- One of five stacked plates that draw in, split and cool the arc when a 250 A, 690 V fuse switch opens.
- Datum: x from the switch's middle, y from the centre of the blade.
- A fuse blade, 6 mm thick, passes through the stack at right angles, from the front as far as x 67.5. It must not touch.
- Plastic grooves hold the plate's sides: 30.7 mm apart at their bottoms and 1.75 mm high at x 81, tapering to 30.2 mm and 1.26 mm at x 52.8, where they end. A wall stands behind the plate at x 81.2. It slides in from the wall's end.
- Plates repeat every 3 mm.
- 300,000 a year.

The plate has to attract the arc, so it must be magnetic: plain DC01 steel, blanked from strip and nickel plated against rust.

At 1.2 mm thick it enters the groove with 0.55 mm to spare, but only 0.06 mm is left at x 52.8. Strip at the usual tolerance of about ±0.08 mm could jam before the end, and the moulded groove itself varies by about ±0.05 mm. So the plate must change to 1 mm strip, with the grooves kept as they are: at most 1.08 mm, or 1.13 mm with 0.05 mm of nickel and burr, then enters a groove of at least 1.21 mm. The gap to the next plate grows from 1.8 mm as drawn to 2 mm. It is 30 mm wide and fills the groove's length from x 52.8 to 81.

An 8 mm slot lets the blade through with 1 mm each side and runs to about x 69, past the tip. From there it narrows to a rounded point at about x 74. The steel round this notch pulls the arc off the blade and into the plate. Behind the point nearly 7 mm of steel remains, and each leg is 11 mm wide. Rounded corners help it into the grooves and spare the die.

CAD program (build123d, mm):

```python
"""Arc plate."""

from build123d import *

SKIN = 1.8
BLADE_SLOT = 8
CHUTE = (51, 81)
ARC_THICK = 1.2
ARC_WIDE = 30
ARC_NOTCH = (69.5, 75)


def arc_plate_outline():
    """Corners (x, y, radius) of a splitter plate, whose notch draws the arc in."""
    x = CHUTE[0] + SKIN
    half = [(ARC_NOTCH[0], BLADE_SLOT / 2, 2), (x, BLADE_SLOT / 2, 1), (x, ARC_WIDE / 2, 1), (CHUTE[1], ARC_WIDE / 2, 1)]
    return [(ARC_NOTCH[1], 0, 1), *[(x, -y, r) for x, y, r in half], *half[::-1]]


def blank(corners):
    with BuildSketch(mode=Mode.PRIVATE) as flat:
        Polygon(*[corner[:2] for corner in corners], align=None)
        for x, y, r in corners:
            fillet(flat.vertices().sort_by_distance((x, y, 0))[0], r)
    return flat.sketch


with BuildPart() as plate:
    extrude(blank(arc_plate_outline()), ARC_THICK, dir=(0, 0, 1))

result = plate.part
```
